This part carries the flight electronics above the open well of a spraying drone's body. Take the well's centre as datum, x right and y forward. The well is a hexagon, 140 mm across the flats that face left and right, with corners 81 mm ahead and behind. Four posts, flush with the body's top, stand at (±58.9, ±34) mm and take 2.9 mm tapping screws. On top go a flight controller of 39 x 54 mm at (0, 4), a power module of 39 x 50 mm at (-47, 0) and a receiver of 46 x 28 mm at (0, -66), all on adhesive pads and 111 g together. Leads rise from the well, where a live power board lies, to plugs at the controller's front and rear ends. The space is dry but vibrates. Build rate: 3,000 a year.

The deck lies over a live power board, so it should insulate. Phenolic laminate does, and it is stiff enough at 2 mm for 111 g on four posts. A flat plate with holes needs no tool, so it is routed from sheet.

At 150 x 176 mm it covers the whole well: 5 mm past the flats at each side and 7 mm past the corners ahead and behind. The corners are rounded to 30 mm.

Two slots of 56 x 14 mm let the leads up. They lie at y = 44 and y = -36, each 6 mm from an end of the controller, so leads come up right beside their plugs. The rear slot also stays 9 mm clear of the receiver. The four screw holes are 3.4 mm, which leaves 0.5 mm of play for the moulded posts.

The model, in CadQuery:

```python
"""Avionics deck."""

import math
import cadquery as cq

M3_CLEAR = 3.4
POST_R = 68
POST_ANGLES = (30, 150, 210, 330)
DECK_T, DECK_SIZE, DECK_CORNER = 2, (150, 176), 30
DECK_SLOTS, DECK_SLOT = [(0, 44), (0, -36)], (56, 14)


def polar(r, angle):
    return r * math.cos(math.radians(angle)), r * math.sin(math.radians(angle))


result = (
    cq.Workplane("XY")
    .rect(*DECK_SIZE)
    .extrude(DECK_T)
    .edges("|Z")
    .fillet(DECK_CORNER)
    .cut(cq.Workplane("XY").pushPoints(DECK_SLOTS).slot2D(*DECK_SLOT).extrude(DECK_T))
    .cut(
        cq.Workplane("XY")
        .pushPoints([polar(POST_R, a) for a in POST_ANGLES])
        .circle(M3_CLEAR / 2)
        .extrude(DECK_T)
    )
)
```
